The hollow float of a pool cleaner needs a closed end that stays watertight for good at 3 m depth, where the water presses with 0.03 MPa. The open end of its polypropylene shell is a flat oval edge, 40 x 50 mm outside and 1.8 mm wide, and nothing limits the length beyond it, though every gram takes away lift. The float knocks against other plastic pieces and may touch vinyl liners, so its outside should have no sharp edges; 20,000 a year.

A seal or a clip could leak in time, so the cap is welded to the shell on a hot plate. That calls for the same polypropylene, injection moulded in two plates that part at the weld face.

The cap repeats the shell's oval, 40 x 50 mm with a 1.8 mm edge, so the two faces melt evenly. It is moulded 7 mm long, of which 0.5 mm is stock that the weld uses up.

The end wall is 2.2 mm thick. Taken as a simply supported round plate of 25 mm radius, which covers the whole oval, it sees at most about 5 MPa at 3 m depth (1.24 x 0.03 x 25² / 2.2²), which is low for polypropylene. The hollow inside is 4.8 mm deep and narrows toward the end wall, which lets the core draw. Outside, a 6 mm radius takes off the edge; the narrowing keeps the corner behind it about 1.5 mm thick, the cap's thinnest place.

CAD program (build123d, mm):

```python
"""Float cap. x runs along the float from its middle: the weld face is at x = 41, the closed end at x = 48."""

from build123d import *

MELT = 0.5  # stock on each face that is welded; it is drawn as moulded, before the hot plate melts it off
FLOAT_L, FLOAT_W, FLOAT_H, FLOAT_ROUND = 95 + 2 * MELT, 40, 50, 6
FLOAT_WALL, CAP_L = 1.8, 7


def float_section(x, inset=0.0):
    with BuildSketch(Plane.YZ.offset(x)) as section:
        Ellipse(FLOAT_W / 2 - inset, FLOAT_H / 2 - inset)
    return section.sketch


seam = FLOAT_L / 2 - CAP_L
with BuildPart() as cap:
    extrude(float_section(seam), CAP_L)
    fillet(cap.faces().sort_by(Axis.X)[-1].edges(), FLOAT_ROUND)
    loft([float_section(seam, FLOAT_WALL), float_section(FLOAT_L / 2 - 3.5, FLOAT_WALL + 0.5), float_section(FLOAT_L / 2 - 2.2, FLOAT_WALL + 2)],
         ruled=True, mode=Mode.SUBTRACT)

result = cap.part
```
